This is the first gear of a toy robot's wheel drive. It sits on a gearmotor's shaft and turns a plastic gear of 18 teeth, module 0.6, with 20° teeth, at 10.2 mm centres. The ratio is 16 to 18.

Measured from the gearbox's front face, the plastic gear lies from 1.3 to 4.65 mm. The shaft is 3 mm thick, with a flat from 1.3 mm onward that leaves 2.5 mm, and ends at 4.5 mm. Fixed walls stand at 1.2 and 4.75 mm.

The motor runs at 150 rpm and gives 0.128 Nm when a child holds the wheel, which will happen often. The drive is dry and closed. Plan for 20,000 a year.

The weak place is the bore, not the teeth. The shaft's flat is only 2.2 mm wide, so 128 Nmm presses on one half of it with about 170 N. Over some 2.9 mm of length that is more than 50 MPa on average, and a plastic bore would give way after repeated stalls. So the pinion is steel.

Stainless powder, moulded and sintered, gives the teeth and the flatted bore in one step, which suits 20,000 a year better than cutting them.

The gear has 16 teeth of module 0.6 and is 3.25 mm wide, from 1.3 to 4.55 mm, clear of both walls. The teeth are thinned by 0.08 mm for backlash. The bore is 3.1 mm, which leaves 0.05 mm all round for retaining compound; the flat drives and the compound takes up the play. A 0.3 mm chamfer helps the pinion onto the shaft.

The model, in build123d:

```python
"""Pinion, drawn on the motor's axis. z = 0 is the gearmotor's middle: the gearbox's front face is at z = 12, and the shaft points to +z."""

import math
from build123d import *

GAP = 0.05
LEAD_IN = 0.3
GLUE_LINE = 0.05
GEAR_MODULE = 0.6
PINION_TEETH = 16
BACKLASH = 0.08
MOTOR_ANGLE = 39
MOTOR_SHAFT = 3
MOTOR_FLAT = 2.5
GEAR_FROM = 13.3
GEAR_TO = 16.65
ORIGIN = [(0, 0)]


def rects(w, h, at=ORIGIN, r=0, angle=0):
    with BuildSketch() as sketch:
        with Locations(*at):
            RectangleRounded(w, h, r, rotation=angle) if r else Rectangle(w, h, rotation=angle)
    return sketch.sketch


def span(xs, ys):
    """A rectangle between two x and two y."""
    return rects(abs(xs[1] - xs[0]), abs(ys[1] - ys[0]), [(sum(xs) / 2, sum(ys) / 2)])


def flatted(d, xs):
    """A round shaft or bore with flats at the two x."""
    with BuildSketch() as sketch:
        Circle(d / 2)
        add(span(xs, (-d, d)), mode=Mode.INTERSECT)
    return sketch.sketch


def polar(r, angle):
    return r * math.cos(math.radians(angle)), r * math.sin(math.radians(angle))


def gear(module, teeth, angles=None):
    """Involute teeth of 20 degrees on their root circle: all round, or at the given angles only."""
    pitch = module * teeth / 2
    base, root, tip = pitch * math.cos(math.radians(20)), pitch - 1.25 * module, pitch + module
    involute = lambda r: math.tan(a := math.acos(min(base / r, 1))) - a
    half = lambda r: math.degrees((math.pi * module / 2 - BACKLASH) / (2 * pitch) + involute(pitch) - involute(r))
    with BuildSketch() as sketch:
        Circle(root)
        for angle in angles or [360 * k / teeth for k in range(teeth)]:
            flanks = [[polar(r, angle + side * half(r)) for r in (root - module / 2, base, (pitch + tip) / 2 - module / 4, tip)] for side in (-1, 1)]
            with BuildLine():
                for flank in flanks:
                    Line(*flank[:2])
                    ThreePointArc(*flank[1:])
                Line(flanks[0][0], flanks[1][0])
                Line(flanks[0][-1], flanks[1][-1])
            make_face()
    return sketch.sketch


def rise(sketch, z0, z1, draft=0, plane=Plane.XY, mode=Mode.ADD):
    """Extrudes a sketch from height z0 to z1 over a plane; draft narrows it toward z1."""
    way = (0, 0, math.copysign(1, z1 - z0))
    solids = extrude(sketch, abs(z1 - z0), dir=way, mode=Mode.PRIVATE).solids()
    if draft:
        solids = [s.draft(s.faces().filter_by(Plane.XY, reverse=True), Plane((0, 0, 0), z_dir=way), draft) for s in solids]
    add([plane.location * Pos(0, 0, z0) * s for s in solids], mode=mode)


def sink(sketch, z0, z1, draft=0, plane=Plane.XY):
    rise(sketch, z0, z1, draft, plane, Mode.SUBTRACT)


def lead_in(sketch, z0, z1, plane=Plane.XY):
    """Chamfers the mouth, at z0, of a hole that runs toward z1."""
    sink(sketch, z0 + math.copysign(LEAD_IN, z1 - z0), z0, -45, plane)


def motor_shaft_section(more=0):
    return flatted(MOTOR_SHAFT + more, (-MOTOR_SHAFT, MOTOR_FLAT - (MOTOR_SHAFT - more) / 2))


with BuildPart() as pinion:
    rise(gear(GEAR_MODULE, PINION_TEETH, [360 * k / PINION_TEETH - MOTOR_ANGLE for k in range(PINION_TEETH)]), GEAR_FROM, GEAR_TO - 2 * GAP)
    sink(motor_shaft_section(2 * GLUE_LINE), GEAR_FROM, GEAR_TO)  # the flat drives it, and retaining compound takes up the play
    lead_in(motor_shaft_section(2 * GLUE_LINE), GEAR_FROM, GEAR_TO)

result = pinion.part
```
